The nose of a toy aircraft has an opening between its upper and lower shells, and needs a face that reads as a honeycomb grille; no air has to pass. Measured from the middle of the lower rim, the opening is 6.4 mm high and reaches 17 mm to each side at the bottom and 19 mm at the top, where lamp lenses begin. The nose leans back 23° from its top edge downward, and in plan its middle is rounded to a 50 mm radius and it sweeps back about 13° on each side to a corner, 15.2 mm from the middle at the top and 16.4 mm at the bottom. Beyond the corner it sweeps back about 49° and leans 14°. Both shells are 1.1 mm thick. Two posts of the lower shell stand close behind, 6 to 7.4 mm from the middle and 1 mm above the rim, with their front 3.8 mm behind the point we measure from. The lower shell's two lamp holders stand behind the ends of the opening and rise 2.4 mm above the rim. Their fronts begin 14.8 mm from the middle and 5.2 mm behind that point, and slant back to an edge 16.3 mm from the middle and 6.35 mm behind it. The piece goes in from above before the upper shell is laid on. We need 100,000 a year, and each must bear a 20 N push.

As no air has to pass, the honeycomb can be a relief and the piece can stay closed, which keeps dust out and makes it stiff. It is injection moulded in silver ABS like the shells.

The body is about 2.4 mm thick and follows the leaning, swept nose. The cells are 0.5 mm deep with 0.4 mm ribs between them, and repeat every 1.45 mm in height. They are all cut straight back from the front, so the cavity forms them and lets go without slides.

Behind the face, a flange 18 mm wide reaches 0.4 mm below the lower rim and 0.6 mm above the upper one. Once the shells close, it can't fall out forward. Pushed in, its lower corners meet the lamp holders after less than 0.1 mm, and the two posts, about 0.5 mm behind the flange's lower edge, back up the middle if it bends; a 20 N push near the top is to be tested. It needs no screw and no glue. The flange is hidden, so the gate goes there.

The model, in build123d:

```python
"""Nose grille, in the aircraft's frame: z is up and the nose points to -y. The middle of the opening's lower rim lies at (0, -73.65, 42.8)."""

import math
from functools import cache
from build123d import *

WALL = 1.1  # moulded shells
DRAFT = 1.0
PLAY = 0.1  # between mouldings that meet
PLAN = [(0, -77.6, 60), (15.2, -74.2, 0), (25.7, -62.2, 0), (27.3, -45, 60), (28, -23.7, 2), (19.4, -14.6, 0), (19, 13.4, 60), (17.4, 33, 4), (12, 47.5, 0)]
NOSE_LEAN, CORNER_LEAN = 23, 14  # the face and the corner facets fall back under the top shell
MOUTH_Y, MOUTH_Z0, MOUTH_Z1 = -62.8, 42.8, 49.2  # opening for the grille and the lamp lenses
CELL_PITCH, CELL_HEIGHT, CELL_RIB, CELL_DEPTH = 3.05, 1.45, 0.4, 0.5  # honeycomb
GRILLE_EDGE = [(17, MOUTH_Z0), (19, MOUTH_Z1)]
ADD, CUT, CLIP = Mode.ADD, Mode.SUBTRACT, Mode.INTERSECT
ALONG_Y = Plane.XZ  # outlines in x and z; depth runs toward -y


def tan(degrees):
    return math.tan(math.radians(degrees))


def both(half):
    """A whole outline from its +x half."""
    return [*half, *[(-c[0], *c[1:]) for c in reversed(half) if c[0]]]


def span(x0, x1, y0, y1):
    return [(x0, y0), (x1, y0), (x1, y1), (x0, y1)]


def outline(corners, r=0, grow=0):
    """A face through corners (x, y) or (x, y, radius), grown all round."""
    points = [Vector(*c[:2]) for c in corners]
    sense = math.copysign(1, sum(a.cross(b).Z for a, b in zip(points, points[1:] + points[:1])))
    edges, ends = [], []
    for k, (p, c) in enumerate(zip(points, corners)):
        a, b = (p - points[k - 1]).normalized(), (points[(k + 1) % len(points)] - p).normalized()
        turn, radius = math.atan2(a.cross(b).Z, a.dot(b)), c[2] if len(c) > 2 else r
        p += Vector(a.Y + b.Y, -a.X - b.X) * (sense * grow / (1 + a.dot(b)))
        run = radius and max(radius + grow * math.copysign(1, turn * sense), 0.2) * math.tan(abs(turn) / 2)
        ends.append((p - a * run, p + b * run))
        if run:
            edges.append(Edge.make_tangent_arc(p - a * run, a, p + b * run))
    edges += [Edge.make_line(a[1], b[0]) for a, b in zip(ends, ends[1:] + ends[:1])]
    return Face(Wire(edges))


def block(corners, start, end, mode=ADD, r=0, grow=0, draft=DRAFT, plane=Plane.XY, to=None):
    """An outline drawn out from start to end, narrowing by the draft, or running into the outline `to`."""
    if not draft and not to:
        return extrude(plane.offset(start) * outline(corners, r, grow), dir=plane.z_dir, amount=end - start, mode=mode)
    far = outline(to, r, grow) if to else outline(corners, r, grow - abs(end - start) * tan(draft))
    return loft([plane.offset(start) * outline(corners, r, grow), plane.offset(end) * far], ruled=True, mode=mode)


@cache
def prow(inset=0):
    """All that lies behind the leaning face of the nose and its corner facets."""
    (_, tip, r), (x, y, _), (x2, y2, _) = PLAN[:3]
    face, facet = (y - tip) / x, (y2 - y) / (x2 - x)

    def plan(z):
        back, aside = (MOUTH_Z1 - z) * tan(NOSE_LEAN), (MOUTH_Z1 - z) * tan(CORNER_LEAN)
        corner = (tip + back - y - aside + facet * x) / (facet - face)
        return both([(0, tip + back, r - 10), (corner, tip + back + face * corner), (40, y + aside + facet * (40 - x)), (40, 0)])

    with BuildPart() as wedge:
        block(plan(29), 29, 52, grow=-1.05 * inset, to=plan(52))
    return wedge.part


def nose_skin(outer, inner):
    """The nose's wall between two depths under its face."""
    with BuildPart() as skin:
        add(prow(outer))
        add(prow(inner), mode=CUT)
        block(span(-50, 50, MOUTH_Y - PLAY, 10), 20, 60, CUT, draft=0)
    return skin.part


(x0, z0), (x1, z1) = GRILLE_EDGE
with BuildPart() as cells:
    with BuildSketch(Plane.XZ.offset(60)):
        a, b = CELL_PITCH / 2, CELL_HEIGHT / 2
        cell = outline([(a + 0.35, 0), (a - 0.35, b), (-a + 0.35, b), (-a - 0.35, 0), (-a + 0.35, -b), (a - 0.35, -b)], grow=-CELL_RIB / 2)
        with Locations(*[(i * CELL_PITCH, (z0 + z1) / 2 + j * b) for i in range(-5, 6) for j in range(-3, 4) if (i + j) % 2 and (abs(i) < 5 or j > -3)]):
            add(cell)
    extrude(amount=20)
    add(nose_skin(-1, CELL_DEPTH), mode=CLIP)
with BuildPart() as flange:  # lies behind the rims of both shells
    add(nose_skin(WALL + 0.45, WALL + 1.4))
    block(span(-9, 9, z0 - 0.4, z1 + 0.6), 60, 80, CLIP, draft=0, plane=ALONG_Y)
with BuildPart() as grille:
    add(nose_skin(0.05, WALL + 1.4))
    block(both(GRILLE_EDGE), 65, 78, CLIP, grow=0.03, draft=0.5, plane=ALONG_Y)
    add(cells.part, mode=CUT)
    add(flange.part)

result = grille.part
```
